This body joins the user's hand to an air hammer's barrel and carries air at 6.3 bar from hose to valve. With x rearward from the socket's seam on the barrel axis and z up, in mm: the barrel has a 45.1 land ending at x = −7, an M45 × 1.5 thread ending at x = 5.5 and a 41.9 spigot with an O-ring at x = 11 to 13.65; its 38 valve stack and 40 disc spring end at x = 30; a split guard, 53.3 inside, grips ahead of x = 0, and its 7.85 wide key, reaching x = −5.1, needs a slot every 30°; the throttle axis rises from (73.5, −55.5), leaning 9° rearward, with an M16 × 1.5 plug and 13.04 and 8.04 press bushes starting 40 and 58 up; an M14 × 1.5 adapter enters at (103.5, −57.5), leaning 25° forward; a 5 thick lever uses 4 mm pins at (96, 20) and (92.5, 10). Gloved fingers need 25, the palm pushes 400 N at axis height, and 3,000 are needed yearly.

Air has to turn from the grip into the socket, so I cast both with the neck in one piece of ductile iron and core the passage. Sand casting suits 3,000 a year, and oval sections give the draft, except on the two flat end faces, at the grip's foot and the inlet boss. Cut straight across, these would stand square to the parting plane with no draft and drag on the sand, so each falls back 2° to each side of that plane.

The neck is about 21 mm deep and 22 wide. The palm's 400 N acts 54 mm below it, which gives about 25 MPa. The socket ends at x = 36 and the grip starts at x = 66 on the axis, leaving 30 mm for fingers.

The collar is turned to 53.8 mm, so the guard sits sprung on it. Twelve round-ended notches, 8 mm wide, take the key. The throttle bore is stepped so that everything enters from the foot, and each bush has a stop and a lead-in. Plug and adapter get spot faces 1.1 mm deep for sealing rings. The lever's slot is 5.5 mm wide, and the pin holes are 0.03 mm under size to hold the pins. Paint is masked off the machined seats.

The part in CadQuery (millimetres):

```python
"""Handle."""

import cadquery as cq
import math

AXIS_HEIGHT, BODY_D = 80, 57
KEY_ANGLE = 193  # round the barrel, from the far side over the top
PIN_PRESS = 0.03
FINE_PITCH, RELIEF_W = 1.5, 3  # pitch of all three metric threads, and width of the relief behind the M45
THREAD_D = 45
REAR_X = 15.5
KEYWAY_W = 8
FRONT_LID_T = 3.5
CASE_T = 2
REAR_LID_T = 4.5
CAP_T = 2
CLAMP_H = 2.5
CASE_X = REAR_X + FRONT_LID_T
CAP_X = CASE_X + CASE_T + REAR_LID_T
FLOOR_X = CAP_X + CAP_T + CLAMP_H
COLLAR_D, COLLAR_X = 53.8, -11.5  # on the handle
NOTCHES, NOTCH_X, TOOTH_R = 12, -8.5, 1
SOCKET_L, SOCKET_CROWN, SOCKET_R, NECK_BLEND = 36, 2, 10, 14
STOCK, END_DRAFT, EDGE_R, CREASE_R = 2, 2, 1, 2  # the draft is for the flat ends of grip and inlet boss
MOUTH_D, MOUTH_X, GALLERY_D, RUNOUT_D, RUNOUT_X = 45.2, -4.5, 42, 45.5, 6
GRIP = [(32, 20, 0, 23, 22), (32.5, 30, 8, 34, 22), (34.5, 37.5, 14.5, 46, 22), (38, 41.5, 23, 56, 22),
        (44, 44.5, 37, 64, 22), (50, 45, 52, 67, 22), (55, 43.5, 68, 64, 22.5), (58.5, 40.5, 82, 55.5, 24),
        (61, 34, 93, 41.5, 25.5), (63.5, 23, 99.5, 26.5, 27), (65.5, 10, 102.5, 11, 28), (66, -4, 103, -4, 28),
        (65.5, -18, 104, -18, 28), (64, -31, 103.5, -33, 28), (62, -43, 101, -47, 28), (59.5, -55, 98, -61, 28.5)]
BOSS = [(92.5, -63.5, 114.5, -53, 23.5), (83, -42, 107, -31, 23.5), (79, -25, 103.5, -18, 22), (80, -12, 101, -9, 18)]
PASSAGE = [(27.5, 16, 17.5, 16, 12), (27.5, 27, 17.5, 27, 12), (28.5, 35, 18.5, 38.5, 12), (33, 43.5, 25, 50.5, 12),
           (41, 49.5, 37.5, 59, 12), (51, 50.5, 52, 61, 12), (59.5, 48, 66.5, 56.5, 12), (64.5, 41, 74.5, 45, 13),
           (67.5, 28, 76.5, 29, 14), (69.5, 15, 76.5, 15, 14), (70, 4, 75.5, 5, 13), (71, -2.5, 75.5, 0.5, 13),
           (75.5, -6, 77.5, -1, 12), (81.5, -7, 82.5, -1.5, 8)]  # cored air passage
VALLEY, VALLEY_Z = [(98, 0), (86.5, -10.5), (75, -16)], -37  # its flank in plan, and where its 45 degree end meets the middle plane
SLOT_AT, SLOT_D, SLOT_W = (105.5, 27), 50, 5.5  # for the lever
PIVOT = (96, 20)
STOP = (92.5, 10)
PIN_D = 4
FOOT_AT, THROTTLE_LEAN = (73.5, -55.5), 9
PLUG_THREAD_D = 16
PLUG_SPOT_D = 21.5
PLUG_TAP_S = 22.5
RING_SINK = 1.1
SEAT_S = 40
SEAT_D = 13
SEAT_L = 6
CHAMBER_D = 11
GUIDE_S, GUIDE_D, GUIDE_L, GUIDE_DRILL_D, GUIDE_DRILL_S = 58, 8, 8, 7.8, 73
LEAD_IN_W, LEAD_IN_L = 0.5, 0.3  # at the mouths of both bushes' seats
INLET_AT, INLET_LEAN = (103.5, -57.5), -25
INLET_THREAD_D = 14
INLET_SPOT_D = 19
INLET_TAP_S = 20.5
INLET_DRILL_S = 23
INLET_BORE_D, INLET_BORE_S = 8, 41
THROTTLE = cq.Location((FOOT_AT[0], 0, FOOT_AT[1]), (0, 1, 0), THROTTLE_LEAN)
INLET = cq.Location((INLET_AT[0], 0, INLET_AT[1]), (0, 1, 0), INLET_LEAN)
BARREL = cq.Location(cq.Plane.named("YZ")) * cq.Location((0, 0, 0), (0, 0, 1), KEY_ANGLE)


def turned(place, points):
    """A round piece about the z axis of its place, from (diameter, z) corners of half its section."""
    plane = cq.Plane(place * cq.Location((0, 0, 0), (1, 0, 0), 90))
    return cq.Workplane(plane).polyline([(d / 2, z) for d, z in points]).close().revolve(360, (0, 0, 0), (0, 1, 0))


def drilled(d, z0, z1, angle=140):
    """Corners of a drilled hole from z0 to z1, with the drill's point."""
    return [(0, z0), (d, z0), (d, z1), (0, z1 + math.copysign(d / 2 / math.tan(math.radians(angle / 2)), z1 - z0))]


def half_space(plane):
    """A block on the upper side of a plane, larger than the handle."""
    return cq.Workplane(plane).box(300, 300, 300, centered=(True, True, False))


def oval(x0, z0, x1, z1, width, fullness=0.9):
    """A section of the handle from one edge to the other: an ellipse at a fullness of 0.7, squarer above."""
    middle, across, out = cq.Vector(x0 + x1, 0, z0 + z1) / 2, cq.Vector(x1 - x0, 0, z1 - z0) / 2, cq.Vector(0, width / 2, 0)
    # each quarter is a circular arc, stretched to fit its corner
    rise = math.sqrt(1 - fullness**2)
    arc = cq.Edge.makeThreePointArc(cq.Vector(fullness, -rise, 0), cq.Vector(1, 0, 0), cq.Vector(fullness, rise, 0))
    ends = [across, out, -across, -out]
    quarters = []
    for a, b in zip(ends, ends[1:] + ends[:1]):
        u = (a + b) * (fullness / (2 * rise**2))
        v = (b - a) / (2 * rise)
        normal = a.cross(b).normalized()
        origin = middle + (a + b) / 2 - u * fullness
        rows = zip(u.toTuple(), v.toTuple(), normal.toTuple(), origin.toTuple())
        quarters.append(arc.transformGeometry(cq.Matrix([list(row) for row in rows])))
    return cq.Wire.assembleEdges(quarters)


def lofted(sections):
    return cq.Workplane(obj=cq.Solid.makeLoft(sections)).clean()


def seam(body, *parts):
    """Edges of the body along which its parts meet."""

    def shared(edge):
        point = cq.Vertex.makeVertex(*edge.positionAt(0.5).toTuple())
        return all(point.distance(part.val()) < 0.01 for part in parts)

    return body.edges().filter(shared)


def make_casting():
    """The outside of the handle, with stock in front of the seam."""
    valley = (  # between the throttle's boss and the inlet's
        cq.Workplane("XY", origin=(0, 0, -AXIS_HEIGHT))
        .moveTo(*VALLEY[0])
        .threePointArc(VALLEY[1], VALLEY[2])
        .lineTo(BOSS[0][2], VALLEY[-1][1])
        .lineTo(BOSS[0][2], 0)
        .close()
        .extrude(AXIS_HEIGHT)
        .intersect(half_space(cq.Plane((0, 0, VALLEY_Z), (1, 0, 0), (0, -1, -1))))
    )
    grip = lofted([oval(*row) for row in GRIP]).cut(valley.mirror("XZ", union=True))
    for side in (1, -1):
        grip = grip.intersect(half_space(cq.Plane(THROTTLE * cq.Location((0, 0, 0), (1, 0, 0), side * END_DRAFT))))
    grip = (
        grip.edges()
        .filter(lambda edge: edge.Center().z < FOOT_AT[1] + 3 and abs(edge.Center().y) > 1)
        .fillet(EDGE_R)
    )
    boss = lofted([oval(*row, fullness=0.7) for row in BOSS])
    for side in (1, -1):
        boss = boss.intersect(half_space(cq.Plane(INLET * cq.Location((0, 0, 0), (1, 0, 0), side * END_DRAFT))))
    boss = (
        boss.edges()
        .filter(lambda edge: edge.Center().z < INLET_AT[1] + 5 and abs(edge.Center().y) > 1)
        .fillet(EDGE_R)
    )
    rim = (SOCKET_L - SOCKET_CROWN, BODY_D / 2)
    crown = cq.Edge.makeTangentArc(cq.Vector(SOCKET_L, 0, 0), cq.Vector(-0.03, 1, 0), cq.Vector(*rim, 0))
    profile = (
        cq.Sketch()
        .segment((SOCKET_L, 0), (COLLAR_X - STOCK - 1, 0))
        .segment((COLLAR_X - STOCK - 1, 0), (COLLAR_X - STOCK, BODY_D / 2))
        .segment((COLLAR_X - STOCK, BODY_D / 2), rim)
        .edge(crown)
        .assemble()
        .vertices(cq.selectors.NearestToPointSelector((*rim, 0)))
        .fillet(SOCKET_R)
    )
    socket = cq.Workplane("XY").placeSketch(profile).revolve(360, (0, 0, 0), (1, 0, 0))
    neck = seam(socket.union(grip), socket, grip).fillet(NECK_BLEND)
    return seam(neck.union(boss), neck, boss).fillet(CREASE_R)


def make_passage():
    return lofted([oval(*row, fullness=0.7) for row in PASSAGE])


MINOR_D = round(THREAD_D - 1.082 * FINE_PITCH, 1)
SOCKET_BORE = [(MOUTH_D + 1, COLLAR_X), (MOUTH_D, COLLAR_X + 0.5), (MOUTH_D, MOUTH_X), (THREAD_D, MOUTH_X), (THREAD_D, RUNOUT_X),
               (RUNOUT_D, RUNOUT_X), (RUNOUT_D, RUNOUT_X + RELIEF_W), (MINOR_D, RUNOUT_X + RELIEF_W),
               (GALLERY_D, RUNOUT_X + RELIEF_W + 1.5), (GALLERY_D, FLOOR_X)]
THROTTLE_BORE = [(PLUG_SPOT_D, -1), (PLUG_SPOT_D, RING_SINK), (PLUG_THREAD_D, RING_SINK), (PLUG_THREAD_D, PLUG_TAP_S),
                 (PLUG_THREAD_D - FINE_PITCH, PLUG_TAP_S), (PLUG_THREAD_D - FINE_PITCH, SEAT_S),
                 (SEAT_D + 2 * LEAD_IN_W, SEAT_S), (SEAT_D, SEAT_S + LEAD_IN_L), (SEAT_D, SEAT_S + SEAT_L), (CHAMBER_D, SEAT_S + SEAT_L), (CHAMBER_D, GUIDE_S),
                 (GUIDE_D + 2 * LEAD_IN_W, GUIDE_S), (GUIDE_D, GUIDE_S + LEAD_IN_L), (GUIDE_D, GUIDE_S + GUIDE_L + 1),
                 *drilled(GUIDE_DRILL_D, GUIDE_S + GUIDE_L + 1, GUIDE_DRILL_S)[1:]]
INLET_MOUTH = [(INLET_SPOT_D, -1), (INLET_SPOT_D, RING_SINK), (INLET_THREAD_D, RING_SINK), (INLET_THREAD_D, INLET_TAP_S),
               *drilled(INLET_THREAD_D - FINE_PITCH, INLET_TAP_S, INLET_DRILL_S)[1:]]

handle = (
    make_casting()
    .cut(cq.Workplane("YZ").circle(BODY_D).circle(COLLAR_D / 2).extrude(COLLAR_X))
    .intersect(half_space(cq.Plane.named("YZ", (COLLAR_X, 0, 0))))
    .cut(make_passage())
    .cut(turned(BARREL, [(0, COLLAR_X), *SOCKET_BORE, (0, FLOOR_X)]))
)

notch_plane = cq.Plane(BARREL * cq.Location((BODY_D / 2, 0, 0), (0, 1, 0), -90))
flank, shoulder = KEYWAY_W / 2, (KEYWAY_W + 3 * TOOTH_R) / 2
notch = (
    cq.Workplane(notch_plane)
    .moveTo(COLLAR_X, -shoulder)
    .lineTo(COLLAR_X, -flank - TOOTH_R)
    .tangentArcPoint((COLLAR_X + TOOTH_R, -flank), relative=False)
    .lineTo(NOTCH_X, -flank)
    .tangentArcPoint((NOTCH_X, flank), relative=False)
    .lineTo(COLLAR_X + TOOTH_R, flank)
    .tangentArcPoint((COLLAR_X, flank + TOOTH_R), relative=False)
    .lineTo(COLLAR_X, shoulder)
    .lineTo(COLLAR_X - KEYWAY_W, shoulder)
    .lineTo(COLLAR_X - KEYWAY_W, -shoulder)
    .close()
    .extrude(KEYWAY_W)
)
for k in range(NOTCHES):
    handle = handle.cut(notch.rotate((0, 0, 0), (1, 0, 0), k * 360 / NOTCHES))

for place, bore in ((THROTTLE, [(0, -1), *THROTTLE_BORE]), (INLET, [(0, -1), *INLET_MOUTH]), (INLET, drilled(INLET_BORE_D, 0, INLET_BORE_S))):
    handle = handle.cut(turned(place, bore))

handle = handle.cut(cq.Workplane("XZ").pushPoints([SLOT_AT]).circle(SLOT_D / 2).extrude(SLOT_W / 2, both=True))
handle = handle.cut(
    cq.Workplane("XZ").pushPoints([PIVOT, STOP]).circle((PIN_D - PIN_PRESS) / 2).extrude(BODY_D / 2, both=True)
)

result = handle
```
